In a gas pressure sensor, a ring holds a ceramic disc at an exact distance from a stretched foil of alloy 625. Heights count from the foil. Below it a cover with a land from 32 to 38 mm diameter is welded to foil and ring. The disc is 34.7 mm across; its 27.6 mm nose stands 3.0 mm out of its lip and must end 0.1 mm from the foil, with a washer of 34.2 mm outside and 0.1 thick under the lip. Washer, disc and a spring stack take up 12.0 mm above the disc's seat and press on it with 180 N. A closing cover follows, with a spigot 35.02 mm across and 3 long and a 38 mm flange, to be welded on. Clean gas at 275 kPa fills the inside. The foil's tension must hold from 0 to 50 °C. We need 3,000 a year.

The distance from foil face to disc seat sets the sensor's gap, so both faces belong to one piece. The seat lies 3.0 mm up; with nose and washer equal to their sizes, 0.1 mm remains. The seat is ground and the foil's face lapped.

A grinding wheel cannot reach into a sharp corner. A groove of 35.6 mm, 1 mm wide, lets it run out, and the washer lies flat.

Alloy 625 is chosen for its expansion. A 316L ring would change the foil's tension by about 46 MPa over 50 K.

The foot is 3 mm wide, from 32 to 38 mm, for the foil's weld. Above it the bore is 35 mm, which guides the disc with 0.15 mm a side and takes the spigot with a light press. The length is 3 + 12 + 3 = 18 mm. The wall is thinnest at the groove, 1.2 mm, where 275 kPa gives under 5 MPa. The ring is turned from heavy tube.

The model, in build123d:

```python
"""Body ring."""

from build123d import *

CAPSULE_D = 38
FOIL_D = 32
RING_L, RING_BORE, SEAT_H = 18, 35, 3
RELIEF_D, RELIEF_W = 35.6, 1  # the wheel that grinds the seat runs out into this groove


def turned(*profile):
    """A section of (diameter, z) turned about z."""
    with BuildPart() as part:
        with BuildSketch(Plane.XZ):
            Polygon([(d / 2, z) for d, z in profile], align=None)
        revolve(axis=Axis.Z)
    return part.part


result = turned((FOIL_D, 0), (CAPSULE_D, 0), (CAPSULE_D, RING_L), (RING_BORE, RING_L), (RING_BORE, SEAT_H + RELIEF_W), (RELIEF_D, SEAT_H + RELIEF_W), (RELIEF_D, SEAT_H), (FOIL_D, SEAT_H))
```
